This is the rear end piece of a small servo motor. Datum: the motor axis and the joint with the stator housing. The housing is 140 mm square with its corners cut back, and bored 112 mm. The rear ball bearing, 52 x 15 mm, starts 4 mm inside the housing and must be clamped endwise from the stator side by a flat ring. A 20 N m brake, 88 mm across and 28 long, stands 20 mm behind the joint on three M5 screws on a 76 mm circle; a resolver sits on it. A cover closes the room 63 mm behind the joint, on a 108 mm spigot. Four M6 tie rods on a 124 mm circle, in line with the middles of the sides, clamp everything. On one side come a power socket, with four M3 screws at 22 x 30 mm and a 16 mm neck that reaches 10 mm in, and an M16x1.5 signal socket. The power leads must be crimped outside and pushed back without twisting.

Bearing, brake and housing must share one axis, so a single block of aluminium 6061-T6 carries all three seats. It is milled, 63 mm deep, to the housing's outline.

- **Front:** a 111.96 mm spigot enters the housing. The bearing's seat is 14.8 mm deep for a 15 mm ring, so the clamping ring nips the bearing by 0.2 mm. A standard bearing may be 0.12 mm narrower, and is still nipped by 0.08 mm; in a seat 14.9 mm deep it would lie 0.02 mm loose. Three countersunk M4 screws from the brake side pull that ring on.
- **Rear:** a room of 108 mm diameter, whose floor lies 22 mm behind the joint. At 20 N m each of the brake's M5 screws sees about 175 N. The brake sits in a recess of 88.04 mm, 2 mm deep, whose floor lies 20 mm behind the joint. This keeps an 88 mm brake, and the resolver on it, within 0.02 mm of the axis; the brake's 5.5 mm screw holes alone would let them sit 0.25 mm off. The leads' hole opens the recess's rim over 12 degrees, and their well thins it to 1 mm at one spot; the rest centres the brake.
- **Leads:** a 12 mm hole in the floor brings the winding's wires through. They turn into an 18 mm well and leave by a 17 mm window behind the power socket. They are drawn out there, crimped and pushed back, and the socket is then screwed on without turning.

The tie rods pass through the 16 mm of wall that the room leaves at the middle of each side.

The model, in OpenSCAD:

```openscad
// Wrist motor shield. The motor's axis is z; the joint with the stator housing is at z = 144, and the cover's at z = 207.

$fn = 96;
eps = 0.01;

side = 140;
flat = 42;
notch = 50;
housing = 144;
shield = 207;
bore = 112;
tie_clearance = 6.6;
tie_circle = 124;
bearing_d = 52;
bearing_w = 15;
seal = 40;
brake_d = 88;
window = 18;
socket_grid = [22, 30];
lead_hole = 12;

SPIGOT_L = 4;
SHIELD_WALL = 20;
BRAKE_SEAT = 2;  // depth of the recess that centres the brake in the room's floor
PILOT_PLAY = 0.04;
LEAD_IN = 0.5;
NOTCH_R = 9;
CAP_NIP = 0.2;  // a standard bearing may be 0.12 narrower
SOCKET_STUB = 10;
LEAD_ANGLE = -80;
SOCKET_Y = 18;

rear = housing - SPIGOT_L;  // where the rear bearing stands
floor_z = housing + SHIELD_WALL;
brake_room = bore - 4;

// Where the power socket and the resolver socket stand.
power = [side / 2, -SOCKET_Y, shield - 44];
resolver = [side / 2, SOCKET_Y, shield - 12];

// Mouth and depth of the room in which the leads turn toward the power socket.
well = [side / 2 - SOCKET_STUB - window / 2, -SOCKET_Y, shield];
deep = shield - power[2] + window / 2 + 1;

function polar(r, degrees, z = 0) = [r * cos(degrees), r * sin(degrees), z];

function circle_of(d, count, z = 0, first = 0) =
    [for (k = [0 : count - 1]) polar(d / 2, first + 360 * k / count, z)];

module motor_outline() {
    h = side / 2;
    offset(r = -NOTCH_R) offset(delta = NOTCH_R)
        polygon([
            [h, flat], [notch, notch], [flat, h],
            [-flat, h], [-notch, notch], [-h, flat],
            [-h, -flat], [-notch, -notch], [-flat, -h],
            [flat, -h], [notch, -notch], [h, -flat]
        ]);
}

module spigot(d, z0, z1) {
    r = d / 2;
    rotate_extrude($fn = 192)
        polygon([[0, z0 + 1], [r, z0 + 1], [r, z1 + LEAD_IN], [r - LEAD_IN, z1], [0, z1]]);
}

// A bore with a lead-in at its mouth.
module seat(d, mouth, floor) {
    s = sign(floor - mouth);
    r = d / 2;
    rotate_extrude($fn = 192)
        polygon([
            [0, mouth - s * eps], [r + LEAD_IN, mouth - s * eps], [r + LEAD_IN, mouth],
            [r, mouth + s * LEAD_IN], [r, floor], [0, floor]
        ]);
}

// Holes run along +z from their mouth at z = 0.
module plain(d, depth) {
    translate([0, 0, -1]) cylinder(d = d, h = depth + 1);
}

// Under a blind thread the drill leaves its point.
module tapped(m, depth, pitch) {
    core = (m - pitch) / 2;
    drilled = depth + 3 * pitch;
    rotate_extrude()
        polygon([
            [0, -1], [m / 2, -1], [m / 2, depth], [core, depth],
            [core, drilled], [0, drilled + 0.6 * core]
        ]);
}

module countersunk(m, clearance, depth) {
    r = clearance / 2;
    sink = 2.24 * m / 2;
    rotate_extrude()
        polygon([[0, -1], [sink + 1, -1], [r, sink - r], [r, depth], [0, depth]]);
}

module down(points) {
    for (p = points) translate(p) rotate([180, 0, 0]) children();
}

module inward(points) {
    for (p = points) translate(p) rotate([0, -90, 0]) children();
}

module tie_holes() {
    down(circle_of(tie_circle, 4, shield)) plain(tie_clearance, shield - housing + eps);
}

module motor_shield_holes() {
    // brake screws, M5
    down(circle_of(brake_d - 12, 3, floor_z, 60)) tapped(5, 14, 0.8);
    // bearing cap screws, M4
    down(circle_of(bearing_d + 13, 3, floor_z)) countersunk(4, 4.5, SHIELD_WALL + SPIGOT_L);
    // power socket's screws, M3
    inward([for (i = [-1, 1], j = [-1, 1]) power + [0, i * socket_grid[0] / 2, j * socket_grid[1] / 2]])
        tapped(3, 8, 0.5);
    // resolver socket, M16 x 1.5
    inward([resolver]) plain(16, 30);
    // leads
    down([polar((brake_room - lead_hole - 1) / 2, LEAD_ANGLE, floor_z + BRAKE_SEAT)])
        plain(lead_hole, BRAKE_SEAT + SHIELD_WALL + SPIGOT_L);
}

module lead_window() {
    inward([power]) plain(window - 1, SOCKET_STUB + window / 2);
}

difference() {
    union() {
        translate([0, 0, housing]) linear_extrude(shield - housing) motor_outline();
        spigot(bore - PILOT_PLAY, housing, rear + CAP_NIP);
    }
    seat(brake_room, shield, floor_z + BRAKE_SEAT);
    seat(brake_d + PILOT_PLAY, floor_z + BRAKE_SEAT, floor_z);
    seat(bearing_d, rear + CAP_NIP, rear + bearing_w);
    translate([0, 0, housing]) cylinder(d = seal, h = shield - housing + eps);
    translate(well - [0, 0, deep]) cylinder(d = window, h = deep + eps);
    tie_holes();
    motor_shield_holes();
    lead_window();
}
```
